The toe gives a walking robot's leg its grip on tables and hard floors. It fits the end of a hollow leg shell that is open on its inner side. Take x down the leg from its upper pivot, z outward.

- A peg along z at x = 35.5, 3 mm thick at its free end at z = -4.5, has to hold the toe.
- The shell's inner face falls from z = 4.9 at x = 33 to z = 1.1 at x = 39. Its sides leave 11 mm at x = 35.
- The shell's outer wall ends in a round tongue at x = 39.3. Beyond it the end is open, at z = -1.7 9.2 mm wide there and 8.3 mm at x = 42.8, where the shell stops. Each side of this opening closes by 3 degrees toward the outside.

The leg stands between 5 degrees inward and 45 degrees outward when the foot is down. One foot may carry 3 N and scuff with 1.8 N. Toes are pushed on by hand and should be replaceable. 120,000 a year.

Grip and a push fit both call for something soft, so this is a TPE moulding. Its hole is 2.7 mm across and stretches over the 3 mm peg, which holds it without any other fastening.

The sole is round, with a radius of about 4.6 mm, and reaches x = 44.2, 1.4 mm beyond the shell. The curve runs on to the inner side, so rubber meets the floor over the leg's whole range of lean. In front of the tongue the sole steps up to z = 2.7 and fills the shell's open end, but for a corner about 2 mm long on each side of the tongue, which is round while the step is straight.

Seen from outside, the toe narrows toward its tip and leaves about 0.2 mm a side in that opening at z = -1.7. The opening closes faster than the toe, so about 0.04 mm is left at the top of the step; where the rubber touches there, it gives. Its top slopes to stay under the shell's falling inner face.

The tool parts where the toe is widest, at z = -1.7, with 1 degree of draft each way. The step's wall is 2.9 mm high and would drag in the tool if it stood upright, so it leans: from x = 39.5 at its foot, its top edge lies 0.06 mm nearer the tip, which is 1.2 degrees. One pin forms the hole.

CAD program (CadQuery, mm):

```python
"""Toe."""

import cadquery as cq

DRAFT = 0.6
TOE_PEG = 35.5
TOE_TIP, TOE_R, TOE_MIDDLE, TOE_UNDER = 44.2, 5, -1.7, -6.3

middle = TOE_TIP - TOE_R
toe = (
    cq.Workplane("XZ")
    .moveTo(middle + 1.3, 2.7)
    .threePointArc((TOE_TIP, TOE_MIDDLE), (middle, TOE_UNDER))
    .lineTo(TOE_PEG - 4, TOE_UNDER)
    .lineTo(TOE_PEG - 4.1, TOE_MIDDLE)
    .lineTo(TOE_PEG - 4, 2.6)
    .lineTo(middle - 2.6, 1.2)
    .lineTo(middle - 0.4, -0.2)
    .lineTo(middle + 0.3, -0.2)
    .lineTo(middle + 0.36, 2.7)  # the step's wall leans toward the tip for draft
    .close()
    .extrude(6, both=True)
)

# Drafted both ways from the parting plane.
slab = (
    cq.Workplane("XY", origin=(0, 0, TOE_MIDDLE))
    .polyline([
        (TOE_PEG - 5, -5.55),
        (TOE_TIP + 1, -3.65),
        (TOE_TIP + 1, 3.65),
        (TOE_PEG - 5, 5.55),
    ])
    .close()
    .extrude(6, taper=1)
    .mirror("XY", (0, 0, TOE_MIDDLE), union=True)
)
toe = toe.intersect(slab)

hole = (
    cq.Workplane("XY", origin=(TOE_PEG, 0, -7))
    .circle(2.7 / 2)
    .extrude(11, taper=-DRAFT)
)
toe = toe.cut(hole)  # stretches over the peg

result = toe
```
